An infrared emitter and its receiver share one small dark window cup under a floor robot, and light must reach the receiver only by way of the floor. The cup is 20.6 x 7.6 mm inside at its mouth with 0.8 mm corners, narrows downward by 0.6° a side, is 8.7 mm deep, and is closed on top by a circuit board; a dent in the middle of its floor, 2.8 mm across and 0.5 mm deep, leaves room for the stub of a moulding gate; the two 3 mm lamps, with flanges of 3.8 mm, hang from the board 7.2 mm each side of the middle and lean 17° toward each other, so that their beams meet at the floor. The piece that separates them is needed 300,000 times a year and should stay put without fasteners of its own.

Light can leak straight across or bounce off the window itself. So the hood is a black block with a well for each lamp, and it stands on the window's floor, which shuts off the window's own echo. ABS coloured with carbon black stops the light and is cheap to mould; many black dyes let infrared through.

The block is 20.4 x 7.4 mm at its top and narrows by the same 0.6° a side as the cup, so it stays 0.1 mm clear of it all round. It is 8.65 mm high, so the board holds it down with only 0.05 mm of play.

Each well is 4.6 mm wide for the 3.8 mm flange and starts 3.6 mm from the middle. Below the flange its outer wall leans in by 17°, along the lamp's own tilt, and narrows the view to the spot on the floor.

Between the wells a pocket from above leaves two 1 mm walls and a 1.2 mm floor. A solid middle would sink, and two walls block more light than one.

The part in CadQuery (millimetres):

```python
"""Cliff hood. Stands on the window's floor, which lies at z = -7.2; the board's underside is at z = 1.5."""

from math import radians, tan
import cadquery as cq

DRAFT = 0.6  # on deep walls and ribs
WALL_ROOT, RIB_ROOT = 1.2, 0.8  # radii of inside corners: between main walls, and at ribs, posts and thin walls
CLIFF_SIZE = (23, 10)
CLIFF_EAR = 1.5
CLIFF_WALL = 1.2
CLIFF_DEPTH = 7.2
CLIFF_EYE_X = 7.2
CLIFF_TILT = 17
LED_FLANGE = 3.8


def centred(w, h, r):
    return cq.Sketch().rect(w, h).vertices().fillet(r)


def prism(sketch, start, end, draft=DRAFT):
    """The sketch extruded from level start to level end, narrowing by draft on the way."""
    return cq.Workplane("XY", origin=(0, 0, start)).placeSketch(sketch).extrude(end - start, taper=draft)


def cupped(sketch, start, end, r, draft=DRAFT):
    """A prism with the edge of its far end rounded: the room or the outside of a cup."""
    return prism(sketch, start, end, draft).faces("<Z").edges().fillet(r)


def cliff_room(gap=0):
    return centred(*(size - 2 * (CLIFF_WALL + gap) for size in CLIFF_SIZE), 0.8)


top, low, inner, outer, half = CLIFF_EAR - 0.05, -CLIFF_DEPTH, 3.6, CLIFF_EYE_X + 2, LED_FLANGE / 2 + 0.4

seat = (
    cq.Workplane("XZ")
    .polyline([
        (inner, top),
        (outer, top),
        (outer - 0.1, top - 3),
        (outer - 0.1 - (top - 3 - low) * tan(radians(CLIFF_TILT)), low),
        (inner + 0.1, low),
    ])
    .close()
    .extrude(5, both=True)
)
well = (
    seat.intersect(prism(cq.Sketch().rect(30, 2 * half), top, low))
    .edges("not (|X or |Y)")
    .fillet(RIB_ROOT)
)

hood = (
    prism(cliff_room(0.1), top, low)
    .cut(well)
    .cut(well.mirror("YZ"))
    .cut(cupped(centred(2 * inner - 2, 2 * half, WALL_ROOT), top, low + 1.2, RIB_ROOT))
)

result = hood
```
